Elbow casting of a robot arm: it swings on the elbow reducer and carries the forearm. Datum: elbow axis at the arm's middle plane; x forward, y along the axis, z up; mm.

- Elbow reducer: 148 pilot, sixteen M8 on 166 PCD, face y −50.
- Elbow motor: 95 pilot, four M8 on 130 PCD, face y 4.
- Two wrist motors: 40 pilots, four M4 on 63 PCD, face x −72, at y ±38, z 150. Their 14 shafts run forward.
- Forearm: 130 flange at x 295, z 150; twelve M6 on 116 PCD, two 5 dowels on 112.
- A 60 square motor reaches back from the forearm to x 188; its plugs need hand access.
- Conduit hanger: two M8 at x 168 and 188, y −70, z 112.
- Two stop buffers, M6, radius 122, y −105, 18.5° above x, seats 34 apart.
- Zeroing gauge: M8 × 1 cartridge at x −30.5, z −114, seat y −80, put in from +y. With the elbow at 75° its feeler pin finds a notch in the link arm.
- Two M10 × 1 oil plugs for the reducer, x ±65, z 0, in the elbow motor's face.
- Four M8 load threads on top, x 25 and 175, y ±45, z 206.
- Dress pack: two M6 at x 208 and 230, y −70, z 118. Cable clip: one M5 at x 288, y −65.5, z 161.
- Peak moment 1,450 N m; IP65; every kilogram counts.
- 1,500 yearly.

Weight here loads every axis below, so I choose aluminium A356, sand cast with cores and heat treated.

The upper part is a hollow beam with 7 mm walls that changes from a box at the motors to a round shell at the forearm. Taken as a 128 mm tube, the shell sees 1.45 × 10⁶ / 76,000 = 19 MPa at the peak moment. A heavier web ties the beam to the elbow drum. I core it out to 16 mm walls, since a solid lump would freeze last and draw voids.

A horn reaches out to y −119 to carry the two buffers. It stays solid and over 30 mm thick, so the foundry must give it a feeder or a chill of its own. At the front, four outside pockets give access to the forearm screws, with ribs left between them. A 108 × 64 mm side window lets a hand reach the enclosed motor's plugs. One wrist motor's shaft crosses behind it at z 150 and leaves 36 mm free below, so the hand, about 30 mm thick, must go in flat under the shaft. The flat round it takes a sealed cover. This flat is cast with 2 mm of stock and milled to y 70. Left as cast it wouldn't assure IP65: over its 140 mm it can be out by more than the 0.5 mm that the cover's 1.5 mm foam gasket is squeezed. Machining is limited to the joint faces, pilots and holes.

The model, in CadQuery:

```python
"""Arm housing."""

from math import cos, radians, sin, tan
import cadquery as cq

O, X, Y, Z = cq.Vector(0, 0, 0), cq.Vector(1, 0, 0), cq.Vector(0, 1, 0), cq.Vector(0, 0, 1)
ELBOW_OFFSET = 150
ZEROED_AT = {"A3": 75}  # here the feeler pins find their notches
BEAM = Z * ELBOW_OFFSET
PITCH = {3: 0.5, 4: 0.7, 5: 0.8, 6: 1, 8: 1.25, 10: 1.5, 12: 1.75, 20: 2.5}
DRILL_POINT = 140
LEAD_IN = 0.5
SEAT_D, SEAT_HOLE, SEAT_STOCK, SEAT_CUTTER = 10.6, 7, 1.5, 2.5  # back-faced seats of the M6 screws that sit in pockets
DRAFT = 2  # degrees, in cast pockets
DOWEL_SLIP = 5.03
GAUGE_REACH = 12
ELBOW_MOTOR = {"flange": 12, "pilot": 95, "pcd": 130, "screw": 8}
WRIST_MOTOR = {"flange": 10, "pilot": 40, "pcd": 63, "screw": 4}
MOTOR_PILOT = 4
A3_GEAR = {"body": 148, "flange_from": 27, "flange_to": 45, "case_pcd": 166, "case_n": 16, "case_screw": 8}
WRIST_MODULE = 1
WRIST_PINION = 29
WRIST_WHEEL = 47
BUFFER_Y = -96
BRACKET_T = 4
A3_LUG_END = -92
ELBOW_D, A3_CASE_Y, A3_MOTOR_Y = 188, -50, 4
ARM_REAR, ARM_FRONT, ARM_WALL, ARM_SIDE = -72, 295, 7, 70
ARM_BEAM = ((-72, 71, 106, 185, 9), (50, 69, 94, 190, 20), (160, 67, 85, 200, 36), (240, 64, 86, 213, 62))  # x, half width, z0, z1, corner
ARM_WEB = ((22, -84, 160, -47, -2, 12), (65, -74, 178, -48, 20, 22), (118, -66, 222, -56, 52, 30))  # z, x0, x1, y0, y1, corner
WEB_WALL, WEB_RIB_X = 16, 62  # over the elbow the web is cored out from inside the beam, up to a rib behind its pocket
ARM_BOSS_X, ARM_BOSS_Y, ARM_BOSS_Z = (25, 175), 45, 206
A3_STOP_ANGLE = 18.5
A3_STOP_R = 122
SERVICE_AT, SERVICE_SIZE, SERVICE_WINDOW, SERVICE_T = cq.Vector(127, ARM_SIDE, 139), (140, 82), (108, 64), 2
FOAM_SQUEEZED = 1
FOREARM_D = 130


def square_to(at, way):
    """The plane through a point, square to a direction."""
    across = Y if abs(way.x) > 0.99 else X
    return cq.Plane(at, across - way * across.dot(way), way)


def polar(radius, angle, first=X, second=Y):
    return (first * cos(radians(angle)) + second * sin(radians(angle))) * radius


def evenly(count):
    return [(k + 0.5) * 360 / count for k in range(count)]


def in_pockets(*angles):
    return [middle + angle for middle in evenly(4) for angle in angles]


def on_circle(at, way, pcd, angles):
    plane = square_to(at, way)
    return [plane.toWorldCoords(polar(pcd / 2, angle).toTuple()) for angle in angles]


def outline(*corners):
    """A polygon; a third number rounds that corner."""
    wire = cq.Wire.makePolygon([cq.Vector(*corner[:2]) for corner in corners], close=True)
    for x, y, *radius in corners:
        if radius:
            nearest = min(wire.Vertices(), key=lambda v: (v.Center() - cq.Vector(x, y)).Length)
            wire = wire.fillet2D(radius[0], [nearest])
    return cq.Sketch().face(wire)


def panel(u0, u1, v0, v1, corner):
    sketch = cq.Sketch().rect(u1 - u0, v1 - v0).vertices().fillet(corner).reset()
    return sketch.moved(cq.Location(((u0 + u1) / 2, (v0 + v1) / 2, 0)))


def centred(width, height, corner):
    return panel(-width / 2, width / 2, -height / 2, height / 2, corner)


def turn(sketch, angle, height=0):
    return sketch.moved(cq.Location((0, 0, height), (0, 0, 1), angle))


def pad(sketch, at, way, length):
    return cq.Workplane(square_to(at, way)).placeSketch(sketch).extrude(length)


def side_pad(sketch, y0, y1):
    """Extrudes a side view (x, z) from y0 up to y1."""
    return pad(sketch, Y * y1, -Y, y1 - y0)


def rod(d, at, way, length):
    return cq.Workplane(square_to(at, way)).circle(d / 2).extrude(length)


def placed(tool, spots, way):
    """Copies of a tool that stands on the origin."""
    copies = [tool.val().moved(cq.Location(square_to(at, way))) for at in spots]
    return cq.Workplane(obj=cq.Compound.makeCompound(copies))


def rods(d, spots, way, length):
    return placed(rod(d, O, Z, length), spots, way)


def turned(profile, at=O, way=Z):
    """Revolves corners (diameter, height, radius of the corner if it has one)."""
    across = square_to(at, way).xDir
    half_section = outline(*[(d / 2, *rest) for d, *rest in profile])
    return cq.Workplane(cq.Plane(at, across, across.cross(way))).placeSketch(half_section).revolve(360, (0, 0, 0), (0, 1, 0))


def lofted(plane, sections, ruled=False):
    """Lofts through sketches that stand at their heights over a named plane."""
    place = cq.Location(cq.Plane.named(plane))
    wires = [section.faces().val().outerWire().moved(place) for section in sections]
    return cq.Workplane(obj=cq.Solid.makeLoft(wires, ruled))


def stacked(rows, wall=0):
    """Lofts upward through rounded rectangles (z, x0, x1, y0, y1, corner)."""
    return lofted("XY", [turn(panel(x0 + wall, x1 - wall, y0 + wall, y1 - wall, max(r - wall, 5)), 0, z) for z, x0, x1, y0, y1, r in rows])


def bore(at, way, d, depth, fit=False):
    mouth = [(d + 2 * LEAD_IN, 0), (d, -LEAD_IN)] if fit else [(d, 0)]
    return turned([(0, 0), *mouth, (d, -depth), (0, -depth)], at, way)


def drill(spots, way, d, depth, thread=0, thread_depth=0):
    profile = [(0, 0)]
    if thread:
        profile += [(thread, 0), (thread, -thread_depth), (d, -thread_depth)]
    else:
        profile += [(d, 0)]
    profile += [(d, -depth), (0, -depth - d / 2 / tan(radians(DRILL_POINT / 2)))]
    return placed(turned(profile), spots, way)


def threads(spots, way, size, depth, pitch=0, drilled=0):
    pitch = pitch or PITCH[size]
    return drill(spots, way, round(size - pitch + 0.01, 1), drilled or depth + 2 * pitch, size, depth)


def tapped(spots, way, size, length, grip):
    """Threads for screws of a length, whose heads hold a part as thick as the grip."""
    return threads(spots, way, size, length - grip + 2 * PITCH[size])


SHAFT_Y = WRIST_MODULE * (WRIST_PINION + WRIST_WHEEL) / 2
WRIST_MOTORS_AT = [cq.Vector(ARM_REAR, side * SHAFT_Y, ELBOW_OFFSET) for side in (-1, 1)]
LOAD_BOSSES = [cq.Vector(x, side * ARM_BOSS_Y, ARM_BOSS_Z) for x in ARM_BOSS_X for side in (-1, 1)]


def buffer_seats(centre, radius, middle, half_width):
    """Place and direction of the two buffers on a stop lug."""
    ways = [polar(1, middle + side * 90, X, Z) for side in (-1, 1)]
    return [(centre + Y * BUFFER_Y + polar(radius, middle, X, Z) + way * half_width, way) for way in ways]


SERVICE_SPOTS = [SERVICE_AT + X * (i * (SERVICE_SIZE[0] - 16) / 2) + Z * (j * (SERVICE_SIZE[1] - 16) / 2) for i in (-1, 1) for j in (-1, 1)]
FOREARM_AT, FOREARM_GRIP = BEAM + X * ARM_FRONT, 9
FOREARM_SPOTS = on_circle(FOREARM_AT, X, 116, in_pockets(-17, 0, 17))
FOREARM_DOWELS = on_circle(FOREARM_AT, X, 112, (90, 270))
A3_BUFFERS = buffer_seats(Y * -9, A3_STOP_R, A3_STOP_ANGLE, 17)
A3_GAUGE_R, A3_GAUGE_ANGLE = 118, 180 + ZEROED_AT["A3"]
A3_GAUGE_AT = polar(A3_GAUGE_R, A3_GAUGE_ANGLE, X, Z) + Y * (A3_LUG_END + GAUGE_REACH)
SMALL_PLUGS = [cq.Vector(side * 65, A3_MOTOR_Y, 0) for side in (-1, 1)]


def beam(wall=0):
    rows = [(x + (16 if wall and x == ARM_REAR else 0), *rest) for x, *rest in ARM_BEAM]
    return lofted("YZ", [turn(panel(wall - half, half - wall, z0 + wall, z1 - wall, max(r - wall, 5)), 0, x) for x, half, z0, z1, r in rows])


def web_hollow():
    hollow = stacked([(z, x0, WEB_RIB_X, y0, y1, 30) for z, x0, _, y0, y1, _ in ARM_WEB[1:]], WEB_WALL)
    hollow = hollow.cut(rod(ELBOW_D, Y * -ARM_SIDE, Y, 2 * ARM_SIDE))
    return hollow.faces("%CYLINDER").edges().fillet(3)


def screw_pockets(at, floor, x0, x1, rib):
    """Four pockets round the forearm's axis, with ribs between them."""
    flare, root = (length * tan(radians(DRAFT)) for length in (80 - floor / 2, floor / 2))
    pockets = turned([(160, x0 - flare), (floor, x0, 1.5), (floor, x1, 1.5), (160, x1 + flare)], at, X)
    for angle in range(0, 360, 90):
        section = outline((0, -rib / 2 - root), (81, flare - rib / 2), (81, rib / 2 - flare), (0, rib / 2 + root))
        pockets = pockets.cut(pad(turn(section, angle), at + X * (x0 - 2), X, x1 - x0 + 4))
    return pockets


def cast_arm_housing():
    horn = [(-8, 80, 165, 24), (-58, 97, 156, 21), (-90, 103, 141, 17), (-119, 105, 137, 17)]  # y, radii, half width
    horn_sections = [turn(panel(r0, r1, -half, half, 4 + half - 17), A3_STOP_ANGLE, -y) for y, r0, r1, half in horn]
    return (
        beam()
        .union(turned([(0, 205), (FOREARM_D - 14, 205), (FOREARM_D + 1, 232, 20), (FOREARM_D + 1, ARM_FRONT), (0, ARM_FRONT)], BEAM, X))
        .union(stacked(ARM_WEB))
        .union(turned([(0, A3_CASE_Y), (ELBOW_D, A3_CASE_Y), (ELBOW_D, A3_MOTOR_Y, 10), (0, A3_MOTOR_Y)], O, Y))
        .union(lofted("XZ", horn_sections, ruled=True))
        .union(side_pad(turn(panel(86, 107, -10, 10, 3), A3_GAUGE_ANGLE), A3_LUG_END + 2, -32))  # ear of the gauge cartridge
        .union(side_pad(turn(panel(86, A3_GAUGE_R + 10, -10, 10, 6), A3_GAUGE_ANGLE), A3_LUG_END + 2, A3_GAUGE_AT.y + 1))
        .union(rods(22, LOAD_BOSSES, -Z, 30))
        .union(side_pad(panel(154, 238, 100, 134, 8), -ARM_SIDE, -30))
        .union(pad(centred(*SERVICE_SIZE, 8), SERVICE_AT, -Y, 25))
        .cut(beam(ARM_WALL))
        .cut(web_hollow())
        .union(side_pad(panel(156, 200, 100, 124, 8), -ARM_SIDE + 2, -ARM_SIDE + 20))  # metal behind the hanger's screws
        .union(rods(13, SERVICE_SPOTS, -Y, 16))
        .union(rods(16, LOAD_BOSSES, -Z, 20))
        .cut(rod(86, BEAM + X * 230, X, 70))  # room for the A6 motor and the connecting shafts
        .cut(pad(centred(2 * SHAFT_Y + 23, 23, 11), BEAM + X * 230, X, 70))
        .cut(pad(centred(*SERVICE_WINDOW, 10), SERVICE_AT, -Y, 25))
        .cut(side_pad(outline((WEB_RIB_X, 80, 4), (100, 34, 6), (156, 80, 4)), -36, 60))  # lightening pocket
        .cut(rod(ELBOW_D + 2, Y * A3_CASE_Y, -Y, 40))
        .cut(rod(156, Y * A3_MOTOR_Y, Y, 50))  # room for the A3 motor
        .cut(screw_pockets(BEAM, 102, 254, ARM_FRONT - FOREARM_GRIP - SEAT_STOCK, 38))
    )


arm = cast_arm_housing()

# clamping holes
arm = arm.cut(drill([Y * A3_MOTOR_Y + polar(A3_GEAR["case_pcd"] / 2, angle, X, Z) for angle in (157.5, 225, 270, 337.5)], Y, 5.5, 58))

# A3 pilot and reducer case screws
case_spots = on_circle(Y * A3_CASE_Y, -Y, A3_GEAR["case_pcd"], evenly(A3_GEAR["case_n"]))
arm = (
    arm.cut(bore(Y * A3_CASE_Y, -Y, A3_GEAR["body"], 30, True))
    .cut(tapped(case_spots, -Y, A3_GEAR["case_screw"], 35, A3_GEAR["flange_to"] - A3_GEAR["flange_from"]))
)

# hanger screws
arm = arm.cut(tapped([cq.Vector(x, -ARM_SIDE, 112) for x in (168, 188)], -Y, 8, 16, BRACKET_T))

# gauge seat and cartridge
arm = arm.cut(bore(A3_GAUGE_AT + Y, Y, 16, 1)).cut(threads([A3_GAUGE_AT], Y, 8, 13, 1))

# dress pack threads and cable clip thread
arm = (
    arm.cut(threads([cq.Vector(x, -ARM_SIDE, 118) for x in (208, 230)], -Y, 6, 8))
    .cut(threads([cq.Vector(ARM_FRONT - 7, -FOREARM_D / 2 - 0.5, ELBOW_OFFSET + 11)], -Y, 5, 8))
)

# A3 motor pilot, shaft way and motor screws
motor_spots = on_circle(Y * A3_MOTOR_Y, Y, ELBOW_MOTOR["pcd"], evenly(4))
arm = (
    arm.cut(bore(Y * A3_MOTOR_Y, Y, ELBOW_MOTOR["pilot"], MOTOR_PILOT + 1, True))
    .cut(bore(Y * (A3_MOTOR_Y - MOTOR_PILOT - 1), Y, 70, 24))
    .cut(tapped(motor_spots, Y, ELBOW_MOTOR["screw"], 25, ELBOW_MOTOR["flange"]))
)

# service cover screws
arm = arm.cut(tapped(SERVICE_SPOTS, Y, 5, 12, SERVICE_T + FOAM_SQUEEZED))

# buffer studs
for at, way in A3_BUFFERS:
    arm = arm.cut(threads([at], way, 6, 12))

# oil plugs
arm = arm.cut(threads(SMALL_PLUGS, Y, 10, 12, 1, drilled=26))

# wrist motor pilots and motor screws
for at in WRIST_MOTORS_AT:
    arm = arm.cut(bore(at, -X, WRIST_MOTOR["pilot"], 20, True))
for at in WRIST_MOTORS_AT:
    arm = arm.cut(tapped(on_circle(at, -X, WRIST_MOTOR["pcd"], evenly(4)), -X, WRIST_MOTOR["screw"], 16, WRIST_MOTOR["flange"]))

# forearm screws, whose head seats are cut through the hole, from the joint face
arm = (
    arm.cut(drill(FOREARM_SPOTS, X, SEAT_HOLE, FOREARM_GRIP + SEAT_CUTTER + 0.2))
    .cut(rods(SEAT_D, [at - X * FOREARM_GRIP for at in FOREARM_SPOTS], -X, SEAT_CUTTER))
)

# dowels
arm = arm.cut(drill(FOREARM_DOWELS, X, DOWEL_SLIP, 8))

# load threads
arm = arm.cut(threads(LOAD_BOSSES, Z, 8, 12))

result = arm
```
